When the robot's column sinks, a flat bundle of cables, 19 mm wide and 4 mm thick, hangs down beside it and rolls at 37 mm radius. Please design what keeps the hanging side straight and away from its neighbours.

Measure from the column's axis and the base's top face. The hanging leg's back lies 118 mm out; the moving leg is at 42 mm. At 222 mm height a separate clamp holds the bundle against the guide, with two M4 screws 30 mm apart. The base offers two M4 screws from beneath, 114 mm out and 15 mm to each side of the bundle's middle. Behind is a can of 122.7 mm inner radius; the column's skin is at 82.5 mm. The cables lie down here many times an hour. One per robot.

A trough does it: the bundle lies against a floor and between two walls, and can only leave toward the column, where it has to roll.

I saw a 40 × 12 mm bar of 6061-T6 to 229 mm, and mill a channel along its whole length, 21 mm wide and 10 mm deep. The bundle has 1 mm to spare on each side, and all of its 4 mm lies inside the walls. Sharp edges would chafe cables that lie down here many times an hour, so the channel's edges have a 0.5 mm radius, along both walls and at both ends.

The floor is only 2 mm thick, because the can is right behind: the back corners lie √(120² + 20²) = 121.7 mm from the axis, 1 mm inside the can. The stiffness comes from the walls, each 9.5 mm wide. They also have room for the threads: two M4 holes go up from the foot, 12 mm deep, and two go through near the top for the clamp.

The model, in OpenSCAD:

```openscad
// Loop guide.

$fn = 96;

BASE_T = 13;
PILLAR_W = 40;
CLAMP_ZS = [235, 170, 109];
CLAMP_H = 14;
CLAMP_SPAN = 30;
TROUGH_X = 118;
TROUGH_W = 21;
TROUGH_DEPTH = 10;
TROUGH_BACK = 2;
TROUGH_R = 0.5;  // on the channel's edges, which would chafe the cables if they were sharp
M4 = 4;
M4_PITCH = 0.7;
M4_CORE = 3.3;
DRILL_POINT = 140;
eps = 0.01;

TROUGH_FRONT = TROUGH_X - TROUGH_DEPTH;
TROUGH_H = CLAMP_ZS[0] + CLAMP_H / 2 - BASE_T;
TROUGH_SCREW_X = (TROUGH_FRONT + TROUGH_X + TROUGH_BACK) / 2;

function arc(centre, r, from, to, steps = 24) =
    [for (i = [0:steps]) let (a = from + (to - from) * i / steps) centre + r * [cos(a), sin(a)]];

// Section along the channel, up to a wall that is rounded at both ends
module flared(from, wall) {
    r = TROUGH_R;
    polygon(concat(
        [[from, -eps], [wall + r, -eps]],
        arc([wall + r, r], r, 270, 180),
        arc([wall + r, TROUGH_H - r], r, 180, 90),
        [[wall + r, TROUGH_H + eps], [from, TROUGH_H + eps]]
    ));
}

// Half of the channel's open front, with its rounded long edge
module mouth() {
    r = TROUGH_R;
    polygon(concat(
        [[TROUGH_FRONT - eps, -1], [TROUGH_FRONT + r, -1]],
        arc([TROUGH_FRONT + r, TROUGH_W / 2 + r], r, 270, 180),
        [[TROUGH_FRONT - eps, TROUGH_W / 2 + r]]
    ));
}

module channel() {
    intersection() {
        rotate([90, 0, 0])
            linear_extrude(PILLAR_W, center = true)
                flared(TROUGH_FRONT - eps, TROUGH_X);
        translate([TROUGH_FRONT - 1, 0, 0])
            rotate([90, 0, 90])
                linear_extrude(TROUGH_DEPTH + TROUGH_BACK + 2)
                    for (side = [0, 1])
                        mirror([side, 0]) flared(-1, TROUGH_W / 2);
    }
    translate([0, 0, -eps])
        linear_extrude(TROUGH_H + 2 * eps)
            for (side = [0, 1])
                mirror([0, side]) mouth();
}

// Blind tapped hole, going up from the origin
module tapped(m, pitch, core, depth) {
    drilled = depth + 2 * pitch;
    point = core / 2 / tan(DRILL_POINT / 2);
    rotate_extrude()
        polygon([
            [0, -eps], [m / 2, -eps], [m / 2, depth], [core / 2, depth],
            [core / 2, drilled], [0, drilled + point]
        ]);
}

difference() {
    translate([TROUGH_FRONT, -PILLAR_W / 2, 0])
        cube([TROUGH_DEPTH + TROUGH_BACK, PILLAR_W, TROUGH_H]);
    channel();
    for (y = [-CLAMP_SPAN / 2, CLAMP_SPAN / 2]) {
        translate([TROUGH_SCREW_X, y, 0])
            tapped(M4, M4_PITCH, M4_CORE, 12);
        translate([TROUGH_FRONT - eps, y, TROUGH_H - CLAMP_H / 2])
            rotate([0, 90, 0])
                cylinder(d = M4, h = TROUGH_DEPTH + TROUGH_BACK + 2 * eps);
    }
}
```
